In a drone's motor, two 12 × 24 × 6 mm ball bearings sit against lands 40.0 mm apart in a fixed tower, whose bore between them is 22 mm. This part goes between their inner rings, which are 15.8 mm across, and turns with the 11.99 mm shaft at up to 3,900 rpm; a 30 N wave washer loads the balls by pushing the rings together, so they must be free to close by about 0.1 mm, but no more. It goes in before the second bearing and the shaft, whose end has a 0.5 mm chamfer and must find its way through blind, and the yearly need is 240.

Length is the size that matters. At 39.9 mm the spacer is 0.1 mm shorter than the gap, so the wave washer loads the balls and not the spacer. If a knock flattens the washer, the inner rings meet the spacer and go no further.

The body is 15 mm outside, so it touches only the 15.8 mm inner rings. The bore is 12.2 mm, an easy fit on the shaft.

A plain tube would drop to one side of the 22 mm tower and block the shaft. A collar in the middle, 4 mm wide and 21.4 mm across, keeps it within 0.3 mm of the axis, which the shaft's chamfer can pick up. Once the shaft is in, the bore allows only 0.1 mm of movement, so the turning collar stays clear of the tower.

It is a simple turned piece in 6061, parted from bar and faced to length.

The model, in CadQuery:

```python
"""Bearing spacer."""

import cadquery as cq

tower_top = 84
bearing_bore, bearing_d, bearing_w, lower_bearing_z = 12, 24, 6, 32  # 6901

upper_bearing_z = tower_top - bearing_w
land_r = bearing_d / 2 - 1
spacer_length = upper_bearing_z - lower_bearing_z - bearing_w - 0.1  # short, so that the wave washer loads the balls
spacer_r, spacer_bore_r, spacer_collar = 7.5, bearing_bore / 2 + 0.1, (18, 22)  # the collar keeps it in the middle of the tower until the shaft is in

collar = (
    cq.Workplane("XY")
    .workplane(offset=spacer_collar[0])
    .circle(land_r - 0.3)
    .extrude(spacer_collar[1] - spacer_collar[0])
)

spacer = (
    cq.Workplane("XY")
    .circle(spacer_r)
    .extrude(spacer_length)
    .union(collar)
    .faces(">Z")
    .workplane(origin=(0, 0, spacer_length))
    .hole(2 * spacer_bore_r)
)

result = spacer
```
